This is the last link of a robot's thumb: it holds a pressure sensor and a soft pad, and a cord pulley bends it 85 degrees. 200 a year.

Origin on the hinge, z to the tip (about 40), gripping side -y.
- Fork before it: inner faces x = ±7.55, end rounded R9 in front, square behind. It must stop the link just past straight.
- A 3 mm pin, fixed in the fork, runs in two bushes 4.5 outside, flange 7.5 x 0.5.
- Pulley: x = -4.5 to -2, rim radius 6.6. It turns with the link on an M2 screw at radius 4.8 and three 1.5 mm pins at 4.35, spaced 90 degrees. The bending cord leaves it at radius 6, x = -3.25.
- Sensor 9.6 x 14.4 x 2, with its lead. Silicone pad from z = 11.5, seat at y = -2.5, held by a root tongue, two barbed keys and a peg.
- Loads: 6.5 N on the pad, 0.91 N m from a stalled drive.

Sockets with undercuts, a lead channel and a rounded tip would take many set-ups to mill, so the link is sintered in PA12. Sintering can't hold the bearing fits. The cheeks are therefore printed 0.2 mm proud and spot-faced to x = ±7, and the bushes' seats and pin holes are machined from one zero. With the flanges on, 0.05 mm is left to each side of the fork.

Is nylon strong enough at the pulley? The stalled drive's 0.91 N m spreads over four pins, about 51 N each. The pulley clears the hinge pin, so the four also carry the cord's own pull, 0.91 / 0.006 = 152 N, or 38 N each. Where both point the same way, a pin bears 89 N. On 1.5 mm of pin and a 2.5 mm cheek that is 24 MPa, half the tensile strength of sintered PA12 (about 48 MPa), so it is.

Fully bent, the cord lies across the link's root between 5 and 6 mm from the hinge, where the floor stands at z = 5. A round-ended notch 4.2 mm wide goes down to z = 6.7 and lets it pass.

A shoulder at the back meets the fork's square corner 2 degrees past straight. The sensor is sunk 0.5 mm into the pad's seat.

The part in build123d (millimetres):

```python
"""Thumb distal link."""

import math
from types import SimpleNamespace as Sizes
from build123d import *

CORNER = 2.1  # inside corner left by a 4 mm cutter
PRESS_SEAT = {1.5: 1.49, 2: 1.99, 3: 2.985, 4: 3.985}  # reamed for m6 dowels; tighter, and the 7075 forks would yield
LEAD_IN = 0.3  # chamfer at the mouth of a reamed hole
PITCH = {1.6: 0.35, 2: 0.4, 2.5: 0.45, 3: 0.5, 4: 0.7}  # ISO metric coarse
FLANGE_H = 0.6
DRIVE_PIN = 1.5
ANCHOR_SCREW = Sizes(thread=2, length=2.3, key=0.9, key_deep=1.2, access=2.2)
BUSH_FLANGE = 0.5
SIDE_PLAY = 0.05


def joint(pin, seat, length, flange_d, inner, outer):
    """The bush's sizes, and the two faces of each cheek that holds one."""
    return Sizes(pin=pin, pin_seat=PRESS_SEAT[pin], seat=seat, length=length, flange_d=flange_d, inner=inner, outer=outer, fork=outer + BUSH_FLANGE + SIDE_PLAY)


LARGE = joint(3, 4.5, 3, 7.5, 4.5, 7)
THUMB_PULLEY = Sizes(r=6, joint=LARGE, anchor_r=4.8, anchor=45, pin_r=4.35, pins=(90, 180, 270), hub=3.2)
THUMB_END_RANGE = 85
OVERTRAVEL = 2  # the controller ends each range; the hard stops lie so much further
ROOF_T = 1.4
NOSE_Z = 5
GAP = 0.3
CORD_NOTCH_Z = 6.7  # at the fingers' knuckles and the thumb's end joint, the fully bent link passes the flexing cord in a notch
THUMB_DISTAL = Sizes(length=40, w=10, d=9.5, r=7.5, root=LARGE, pulley=THUMB_PULLEY, side=-1, nose=7, recess=9, bend=THUMB_END_RANGE, pad_z=11.5, pad_y=-2.5)
LID_GAP = 0.25
TIP_ROOM, PRINT_PLAY = 0.5, 0.2  # round the pulley of a sintered link; allowed on each of its cheeks
TONGUE = Sizes(w=8, t=1, length=0.6)  # tucks the root of a tip pad in
PAD_KEY = Sizes(x=5.8, w=1, z=1, length=6, neck=1.4, h=2.8)  # a barbed key either side of the sensor holds the root down
ARRAY = Sizes(w=9.6, length=14.4, t=2, sunk=0.5, edge=1.4, tail=2.2)  # 6 x 12 cells with their readout
PEG_D, PEG_H, PEG_NECK, PEG_BARB = 2, 2.5, 1, 0.4  # barbed pegs button the pads on
UP = (Align.CENTER, Align.CENTER, Align.MIN)
X = Vector(1, 0, 0)
Y = Vector(0, 1, 0)


def polar(r, degrees):
    return r * math.cos(math.radians(degrees)), r * math.sin(math.radians(degrees))


def side_view(x=0.0):
    """Sketch in (y, z), extrude toward +x."""
    return Plane.YZ.offset(x)


def front_view(y=0.0):
    """Sketch in (x, z), extrude toward -y."""
    return Plane.XZ.offset(-y)


def span(u0, u1, v0, v1, r=0.0, mode=Mode.ADD):
    """A rectangle between limits, in the open sketch."""
    with Locations(((u0 + u1) / 2, (v0 + v1) / 2)):
        if r:
            RectangleRounded(abs(u1 - u0), abs(v1 - v0), r, mode=mode)
        else:
            Rectangle(abs(u1 - u0), abs(v1 - v0), mode=mode)


def outline(points, mode=Mode.ADD):
    """A polygon in the open sketch."""
    area = sum(a[0] * b[1] - a[1] * b[0] for a, b in zip(points, points[1:] + points[:1]))
    Polygon(*(points if area > 0 else points[::-1]), align=None, mode=mode)


def eye(r, corners, centre=(0, 0)):
    """A circle with tangents to the first and last of the corners, which run anticlockwise."""
    def touch(p, way):
        u, v = p[0] - centre[0], p[1] - centre[1]
        du, dv = polar(r, math.degrees(math.atan2(v, u) + way * math.acos(r / math.hypot(u, v))))
        return centre[0] + du, centre[1] + dv
    with Locations(centre):
        Circle(r)
    outline([centre, touch(corners[0], -1), *corners, touch(corners[-1], 1)])


def hole(at, along, d, depth, mouth=0.0):
    """A flat-bottomed hole, with a 90 degree mouth of that diameter."""
    with Locations(Plane(origin=at, z_dir=along)):
        Cylinder(d / 2, depth, align=UP, mode=Mode.SUBTRACT)
        if mouth:
            Cone(mouth / 2, d / 2, (mouth - d) / 2, align=UP, mode=Mode.SUBTRACT)


def fork_recess(k, x=0.0):
    """What the fork before a link sweeps of its side. The shoulder at the back meets the fork's square corner just past straight."""
    r = k.recess + GAP
    with BuildSketch(side_view(x)) as recess:
        Circle(r)
        for turn in (0, -k.bend - OVERTRAVEL):
            Rectangle(2 * r, 3 * r, rotation=turn, align=(Align.CENTER, Align.MAX))
        Rectangle(3 * r, 2 * k.recess, rotation=OVERTRAVEL, align=(Align.MIN, Align.CENTER))
    return recess.sketch


def pin_spots(p, side=1):
    """y, z of a pulley's pins in its link, the anchor pin first."""
    return [polar(p.anchor_r, p.anchor), *[polar(p.pin_r, p.anchor - side * angle) for angle in p.pins]]


def pin_holes(p, side, depth, sintered=False):
    """The anchor screw's thread and the drive pins' holes in a link's cheek. A sintered link brings the thread's core hole with it."""
    thread_d = ANCHOR_SCREW.thread - PITCH[ANCHOR_SCREW.thread] * sintered
    for k, (y, z) in enumerate(pin_spots(p, side)):
        hole((0, y, z), side * X, DRIVE_PIN if k else thread_d, depth)


def link_root(k, proud=0.0):
    """Cuts a link's root: the nose, the two cheeks that go into the fork before it, their bushes' seats and the holes of the pulley's pins."""
    with BuildSketch(side_view()) as nose:
        eye(k.nose, [(k.d, NOSE_Z), (k.d + 1, NOSE_Z), (k.d + 1, 2 * k.length), (-k.d - 1, 2 * k.length), (-k.d - 1, NOSE_Z), (-k.d, NOSE_Z)])
    extrude(nose.sketch, k.w + 1, both=True, mode=Mode.INTERSECT)
    for s in (-1, 1):
        extrude(fork_recess(k, s * (k.root.outer + proud)), s * k.w, mode=Mode.SUBTRACT)
        if proud:  # spot face for the flange
            hole((s * k.root.outer, 0, 0), s * X, k.root.flange_d + proud, proud)
        hole((s * k.root.outer, 0, 0), -s * X, k.root.seat, k.root.outer, k.root.seat + LEAD_IN)
    pin_holes(k.pulley, k.side, k.w, proud > 0)


def cord_notch(k):
    """The way for the flexing cord in the gripping side of a link's root, before its pulley."""
    x = k.side * (k.root.inner - CORNER)
    with BuildSketch(front_view()) as notch:
        SlotCenterPoint((x, 0), (x, CORD_NOTCH_Z - CORNER), 2 * CORNER)
    return notch.sketch


def fingertip(k):
    """The outer shape of a distal link with its pad."""
    with BuildPart() as tip:
        for step in range(13):
            along = math.sin(math.radians(step * 7.1))
            size = math.sqrt(1 - along ** 5.5)
            with BuildSketch(Plane.XY.offset(-k.d + along * (k.length + k.d))):
                RectangleRounded(2 * k.w * size, 2 * k.d * size, (k.r + (k.d - k.r) * 0.8 * along ** 2) * size)
        loft()
    return tip.part


def peg_z(k):
    return k.pad_z + ARRAY.edge + ARRAY.length + 2.5


def array_pocket(k, play):
    with BuildSketch(front_view(k.pad_y + ARRAY.sunk)) as pocket:
        z = k.pad_z + ARRAY.edge
        span(-ARRAY.w / 2 - play, ARRAY.w / 2 + play, z - play, z + ARRAY.length + play, 1)
    return pocket.sketch


def tongue(k):
    with BuildSketch(Plane.XY.offset(k.pad_z)) as section:
        span(-TONGUE.w / 2, TONGUE.w / 2, k.pad_y - TONGUE.t, k.pad_y)
    return section.sketch


def pad_keys(k, socket=False):
    key = PAD_KEY
    barb = [(key.x - PEG_BARB - 0.1, key.h + GAP), (key.x - PEG_BARB - 0.1, key.neck)] if socket else [(key.x + 0.2, key.h), (key.x - PEG_BARB, key.neck + 0.3), (key.x - PEG_BARB, key.neck)]
    with BuildSketch(Plane.XY.offset(k.pad_z + key.z)) as section:
        for s in (-1, 1):
            outline([(s * x, k.pad_y + y) for x, y in [(key.x, 0), (key.x + key.w, 0), (key.x + key.w, barb[0][1]), *barb, (key.x, key.neck)]])
    return section.sketch


k = THUMB_DISTAL
notched = True

room = k.pulley.r + FLANGE_H + TIP_ROOM
with BuildPart() as piece:
    add(fingertip(k))
    link_root(k, PRINT_PLAY)
    with BuildSketch(side_view()):  # seat of the pad
        span(-2 * k.d, k.pad_y, k.pad_z, 2 * k.length)
    extrude(amount=2 * k.w, both=True, mode=Mode.SUBTRACT)
    with BuildSketch(side_view(-k.side * PRINT_PLAY / 2)):  # room for the pulley
        span(-2 * k.d, 2 * k.d, -2 * k.d, NOSE_Z)
        Circle(room)
        span(0, k.d - ROOF_T, 0, room + GAP)
    extrude(amount=k.root.inner + PRINT_PLAY / 2, both=True, mode=Mode.SUBTRACT)
    if notched:
        extrude(cord_notch(k), k.d, mode=Mode.SUBTRACT)
    extrude(tongue(k), -TONGUE.length, mode=Mode.SUBTRACT)
    extrude(pad_keys(k, socket=True), PAD_KEY.length, mode=Mode.SUBTRACT)
    extrude(array_pocket(k, LID_GAP), ARRAY.t, mode=Mode.SUBTRACT)
    with BuildSketch():  # way for the sensor lead
        span(-1.5, 1.5, k.pad_y - 0.5, 3)
    extrude(amount=k.pad_z + ARRAY.length - 3, mode=Mode.SUBTRACT)
    hole((0, k.pad_y, peg_z(k)), Y, PEG_D, PEG_NECK)
    hole((0, k.pad_y + PEG_NECK, peg_z(k)), Y, PEG_D + 2 * PEG_BARB + 0.2, PEG_H + 0.5 - PEG_NECK)

result = piece.part
```
